At the rear end of a servo motor's rotor, this part holds eight laminated poles of alternating polarity and passes torque to the shaft, sharing 18 N m with a plate at the other end. From its front face, which lies on the poles and on a 25 mm shaft shoulder, it fits a carbon-steel shaft seat of 22.07 mm and eight steel rods of 5.52 mm on a 56 mm circle, each pulling outward with up to 420 N at 3000 rpm. The finished rotor is pushed through a 76.2 mm bore, has 13 mm of room behind that face, reaches 100 °C and must be balanced without cutting; 20,000 a year.

The plate touches north and south poles at once, so it must not be magnetic: stainless 304, 5 mm thick. It is blanked on a press, then bored, reamed and tapped, because a punched edge is too rough for a press fit.

At 74 mm across it passes the bore with 1.1 mm to spare all round. The 22 mm bore is 0.07 mm tight on the shaft. Stainless grows more than carbon steel and gives back about 0.01 mm of that at 100 °C. Half the torque, 9 N m, needs about 22 MPa over the 4.4 mm between the chamfers, at a friction of 0.12. An elastic sum takes the bore past the yield of 304, so the grip has to be proved by a torque test.

The rod holes are 5.5 mm, 0.02 mm tight. Between them, on a 60 mm circle, eight M6 holes take set screws for balancing.

The part in CadQuery (millimetres):

```python
"""Rear plate."""

import cadquery as cq

BREAK = 0.3
POLES = 8
PLATE_D = 74
PLATE_T = 5
REAR_PLATE_BORE = 22
BALANCE_CIRCLE, BALANCE_THREAD = 60, 6
ROD_CIRCLE = 56
ROD_HOLE = 5.5

plate = (
    cq.Workplane("XY")
    .circle(PLATE_D / 2)
    .extrude(PLATE_T)
    .faces(">Z")
    .workplane()
    .hole(REAR_PLATE_BORE)
    .faces(">Z")
    .workplane()
    .polarArray(ROD_CIRCLE / 2, 0, 360, POLES)
    .hole(ROD_HOLE)
    .edges("%CIRCLE")
    .filter(lambda edge: edge.radius() < PLATE_D / 2 - 1)
    .chamfer(BREAK)
    .faces(">Z")
    .workplane()
    .polarArray(BALANCE_CIRCLE / 2, 180 / POLES, 360, POLES)
    .hole(BALANCE_THREAD)
)

result = plate
```
